A servo rotor has ten rows of surface magnets on a steel core, built up from sheets. Design the sheet.

- The core is 120 mm long and sits on a 35 mm shaft with a keyway 5 mm wide and 3 mm deep.
- The magnets have an inner radius of 30.5 mm and span 32 degrees each. They are glued on, and must come out evenly spaced without a jig.
- The core closes the magnetic circuit between neighbouring magnets. The field in it is nearly steady.
- Peak torque is 60 Nm in both directions, at 3000 rpm and up to about 120 °C.
- The core is bonded to the shaft, but must still drive it if the bond fails.
- Low inertia is welcome.
- 400 cores a year.

Because the field hardly changes, thin electrical steel would gain little. DC01 sheet of 2 mm needs only 60 pieces a core. They are stamped in a progressive die, which repeats the outline closely enough to place magnets.

The sheet is 61 mm across. Ten nubs, 2 mm wide and 0.8 mm high, stand between the magnets; the gap there is 4 degrees, or 2.1 mm, so each magnet drops into its place.

A tongue in the bore, 4.9 mm wide, runs in the shaft's keyway and lines up the stack. If the bond fails, 60 Nm presses its flanks with about 13 MPa. The 35.06 mm bore leaves a thin gap for the bonding compound. The tongue's 0.1 mm of play in the keyway lets the nubs stray by up to 0.18 mm from sheet to sheet, and a magnet has only 0.13 mm to spare between its nubs. So every sheet is turned against the same flank of the keyway before the bond sets.

Ten 6 mm holes save mass and inertia. They lie under the middle of the magnets, where the flux parts to both sides and the ring carries least; between the magnets the section stays whole.

The model, in CadQuery:

```python
"""Rotor lamination."""

import cadquery as cq

POLES = 10
CORE_D, CORE_SEAT_D, CORE_PLAY = 61, 35, 0.06
ROTOR_SHEET_T = 2
CORE_HOLE_D, CORE_HOLE_R = 6, 23.5
TONGUE_W = 5
TONGUE_H = 2.5
TONGUE_PLAY = 0.1
NUB_W, NUB_H = 2, 0.8

nubs = (
    cq.Workplane("XY")
    .polarArray(CORE_D / 2, 90, 360, POLES)
    .rect(2 * NUB_H, NUB_W)  # these place the magnets
    .extrude(ROTOR_SHEET_T)
)
seat = cq.Workplane("XY").circle((CORE_SEAT_D + CORE_PLAY) / 2).extrude(ROTOR_SHEET_T)
tongue = (
    cq.Workplane("XY")
    .center(0, CORE_SEAT_D / 2)
    .rect(TONGUE_W - TONGUE_PLAY, 2 * TONGUE_H)  # runs in the shaft's keyway
    .extrude(ROTOR_SHEET_T)
)
holes = (
    cq.Workplane("XY")
    .polarArray(CORE_HOLE_R, 90 + 180 / POLES, 360, POLES)
    .circle(CORE_HOLE_D / 2)
    .extrude(ROTOR_SHEET_T)
)

lamination = (
    cq.Workplane("XY")
    .circle(CORE_D / 2)
    .extrude(ROTOR_SHEET_T)
    .union(nubs)
    .cut(seat)
    .union(tongue)
    .cut(holes)
)

result = lamination
```
